Please design the hub that carries the rubber tyre on a pipe crawler's small wheel. Use the wheel's inner face as datum, outward positive. A disc on the axle closes the wheel at 14 mm. It centres with a 37.96 mm spigot that reaches 1.5 mm back inside, and it has six M3 clearance holes on a 44 mm circle; the screws reach 4.4 mm into your part.

A fixed bearing housing, 31.4 mm across, stands inside the wheel up to 11.9 mm and must never touch. The tyre is 14 mm wide and bonded on. It is 73 mm outside, tapering to 61.5 mm at the outer end, and wants at least 4 mm of rubber everywhere. Peak drive torque is 4 N m, and one wheel may carry half of the 8 kg machine. It works in sewage and grit. 1,200 a year.

The bearing housing sits inside the wheel, so this can only be a ring driven from its outer end. I bore it 38 mm right through, which fits the disc's spigot and leaves 3.3 mm round the housing.

The outside is 50 mm. That gives a 6 mm wall, with 1.5 mm on either side of an M3 thread, and leaves 11.5 mm of rubber, or 5.75 mm at the narrow end. At the inner end a flange 54 mm across and 1.5 mm thick keeps the tyre from creeping toward the hull. There is still 9.5 mm of rubber over it.

Six blind M3 threads, 5.2 mm deep, take the screws without opening into the tyre. At peak torque they share 4 / 0.022 = 182 N, or 30 N each, which the clamped faces carry by friction. The 40 N wheel load goes through the spigot.

The ring is turned from 304, then drilled and tapped. It needs no paint that grit would wear off.

CAD program (OpenSCAD, mm):

```openscad
// Wheel hub. z runs outward along the axle from the crawler's centre plane;
// the wheel's inner face, the brief's datum, lies at z = 37.

$fn = 96;

PITCH = 0.5;  // M3, ISO metric coarse
SMALL_Y = 37;
SMALL_W = 14;
HUB_BORE = 38;
HUB_D = 50;
HUB_FLANGE_D = 54;
HUB_FLANGE_T = 1.5;
HUB_THREAD = 5.2;
DISC_PCD = 44;
DISC_SCREWS = 6;
DISC_SCREW_TURN = 45;

end = SMALL_Y + SMALL_W;
flange = SMALL_Y + HUB_FLANGE_T;
bore_chamfer = 0.4;
flange_chamfer = 0.3;
end_chamfer = 0.5;
eps = 0.01;

function point_of(d) = d / 2 / tan(59);

// How deep the core hole under a blind thread is drilled.
function core_depth(depth) = depth + 1.6 * PITCH;

// A blind thread over its core hole, down from the origin.
module tapped(d, depth) {
    core = d - PITCH;
    bottom = core_depth(depth);
    rotate_extrude()
        polygon([
            [0, eps],
            [0, -bottom - point_of(core)],
            [core / 2, -bottom],
            [core / 2, -depth],
            [d / 2, -depth],
            [d / 2, eps]
        ]);
}

// The turned piece, from its half section.
module hub_body() {
    rotate_extrude($fn = 192)
        polygon([
            [HUB_BORE / 2, SMALL_Y + bore_chamfer],
            [HUB_BORE / 2 + bore_chamfer, SMALL_Y],
            [HUB_FLANGE_D / 2 - flange_chamfer, SMALL_Y],
            [HUB_FLANGE_D / 2, SMALL_Y + flange_chamfer],
            [HUB_FLANGE_D / 2, flange],
            [HUB_D / 2, flange],
            [HUB_D / 2, end - end_chamfer],
            [HUB_D / 2 - end_chamfer, end],
            [HUB_BORE / 2 + bore_chamfer, end],
            [HUB_BORE / 2, end - bore_chamfer]
        ]);
}

difference() {
    hub_body();
    for (i = [0 : DISC_SCREWS - 1])
        rotate([0, 0, DISC_SCREW_TURN + i * 360 / DISC_SCREWS])
            translate([DISC_PCD / 2, 0, end])
                tapped(3, HUB_THREAD);
}
```
